To set the thumb of a hand exoskeleton, the wearer pushes this button along a curved track with one fingertip, and it must stay where it is left. Heights are from the middle of the 0.2 mm blade that it moves. The track's outer face lies at 1.9 mm, convex to about 94 mm radius along the travel, with a slot 3 mm wide down to the blade, which can rise by 0.15 mm before it meets the track's wall. Two M1.6 × 6 countersunk screws, 3.5 mm apart along the slot, reach a nut plate under the blade. A foam pad, 14 × 9 mm and 1.5 mm thick, goes between button and track and should be squeezed by about a third. The slot's ends limit the travel. Thirty a year are needed, for dry indoor use.

Friction has to come from the foam, and not from how hard the screws are turned. So two lugs reach down through the slot and seat on the blade, which fixes the button's height. They are 2.5 mm wide in the 3 mm slot, and their outer ends, 9 mm apart, meet the slot's ends and stop the travel.

The pad sits in a recess 0.45 mm deep. The foam lifts button and blade by the blade's play of 0.15 mm. The recess's roof then lies 0.9 mm above the track in the middle and a little more toward the ends, where the track curves away: 1.0 mm on average, which squeezes 1.5 mm foam by a third. A recess 0.6 mm deep would do so only if the blade had no play. With it, 1.15 mm would be left, and a squeeze of only 0.35 mm, or about a quarter.

The top is 18 × 11 mm for a fingertip and 2.4 mm thick, with edges rounded by 1.2 mm. The screw heads lie 0.5 mm below it, so that they don't catch the finger.

At thirty a year, sintered PA12 needs no tool, and it forms the small lugs, recess and countersinks together.

The part in FreeCAD (millimetres):

```python
"""Slider. The wearer pushes it across the hand to set the thumb."""

import FreeCAD as App
import Part
from FreeCAD import Vector

GAP = 0.25  # running clearance in printed pieces
BOND = 0.05  # how far the lugs reach below the top of the blade, which curves away under them
SMALL_HEAD_D = 3
SMALL_CLEAR = 1.9
FINE_HEAD_RIM = 0.3
SLOT_W = 3
SLIDER_SIZE = (11, 18)
SLIDER_LEVEL = (2.2, 4.6)
SLIDER_LUG = 4.5
SLIDER_SCREW_PITCH = 3.5
SLIDER_SCREW_Z = 4.1
PAD_RECESS = 0.45  # allows for the blade's play of 0.15, by which the foam lifts the button
OPPOSITION_T = 0.2


def about(width, middle=0):
    return middle - width / 2, middle + width / 2


def block(x, y, z):
    """A box between two limits on each axis."""
    corner = Vector(min(x), min(y), min(z))
    return Part.makeBox(abs(x[1] - x[0]), abs(y[1] - y[0]), abs(z[1] - z[0]), corner)


def countersunk(place, head=SMALL_HEAD_D, clear=SMALL_CLEAR, depth=4):
    """A countersunk clearance hole down from a place."""
    head_r = head / 2 + 0.05
    sink = head_r - clear / 2  # 90 degree countersink
    hole = Part.makeCylinder(clear / 2, depth, place, Vector(0, 0, -1))
    cone = Part.makeCone(clear / 2, head_r, sink, place - Vector(0, 0, sink))
    return hole.multiFuse([cone, Part.makeCylinder(head_r, 1, place)])


low, high = SLIDER_LEVEL
slider = block(about(SLIDER_SIZE[0]), about(SLIDER_SIZE[1]), SLIDER_LEVEL)
slider = slider.makeFillet(1.6, [e for e in slider.Edges if e.BoundBox.ZLength > 1])
slider = slider.makeFillet(1.2, [e for e in slider.Edges if e.CenterOfMass.z > high - 0.01])
slider = slider.cut(block(about(SLIDER_SIZE[0] - 1.6), about(SLIDER_SIZE[1] - 3.6), (low, low + PAD_RECESS)))
for side in (1, -1):
    lug = block(about(SLOT_W - 2 * GAP), (side * (SLIDER_LUG - 1.5), side * SLIDER_LUG), (OPPOSITION_T / 2 - BOND, low + PAD_RECESS))  # lugs in the slot: they seat on the blade, and so set the pad's squeeze
    slider = slider.fuse(lug)
    slider = slider.cut(countersunk(Vector(0, side * SLIDER_SCREW_PITCH / 2, SLIDER_SCREW_Z - FINE_HEAD_RIM), clear=1.8))

result = slider.removeSplitter()
Part.show(result)
```
